A wall lamp's cord comes up through a rigid tube under the wall plate. Your part holds the top of that tube and the cord's strain relief, so that neither loads the plate's thin rim.

It sits on the flat steel stiffener inside the plate, whose face is 14.75 mm from the wall. The cord's axis runs upright, 7.14 mm from that face. From below comes the tube's nipple, 9.95 mm in diameter, with 9 mm of its length available to you. From above comes a cord grip with an M10 × 1 stud 5 mm long. The 6.4 mm cord passes right through. Against the wall lies a mounting plate, 1.52 mm thick, with a notch for your part: 20.05 mm wide about the cord's axis, open below and ending 6.5 mm above the nipple's top end.

A knock of 30 N at the tube's lower end, 406 mm below the nipple's seat, must be held. An electrician must be able to release the tube with one tool and refit it. 3,000 a year, indoors.

The knock brings 30 N × 406 mm = 12.2 N m into a 9 mm seat. On a 10 mm bore that presses with about 12,200 × 6 / (9² × 10) = 90 MPa, which S355 bears easily.

I saw the block from stock flat bar, 19.05 by 14.287 mm. With the axis in its middle, the bar sits on the stiffener and stays 0.46 mm off the wall. It is brazed there, as the whole moment passes through that face.

The length is 15 mm: 9.5 mm of reamed 10 mm bore for the nipple, then 5.5 mm of M10 × 1 for the grip's stud. The block reaches into the mounting plate's notch, with 0.5 mm free on each side and 0.5 mm above. An M4 set screw enters from the side at half the height of the seat and releases the tube. It goes through the bar's wide direction, where the wall is 4.5 mm, more than one screw diameter; the other way it is only 2.1 mm.

The part in FreeCAD (millimetres):

```python
"""Cover block. Z runs up the cord's axis from the block's lower end; the -Y side sits on the stiffener."""

import FreeCAD as App
import Part
from FreeCAD import Vector

THREAD = 10
COVER_BLOCK_W = 19.05
COVER_BLOCK_T = 14.287
COVER_BLOCK_L = 15
COVER_SEAT_L = 9.5
COVER_SCREW = 4

block = Part.makeBox(
    COVER_BLOCK_W,
    COVER_BLOCK_T,
    COVER_BLOCK_L,
    Vector(-COVER_BLOCK_W / 2, -COVER_BLOCK_T / 2, 0),
)
bore = Part.makeCylinder(THREAD / 2, COVER_BLOCK_L)
screw_hole = Part.makeCylinder(
    COVER_SCREW / 2,
    COVER_BLOCK_W / 2,
    Vector(0, 0, COVER_SEAT_L / 2),
    Vector(1, 0, 0),
)
block = block.cut(bore).cut(screw_hole)

result = block
Part.show(result)
```
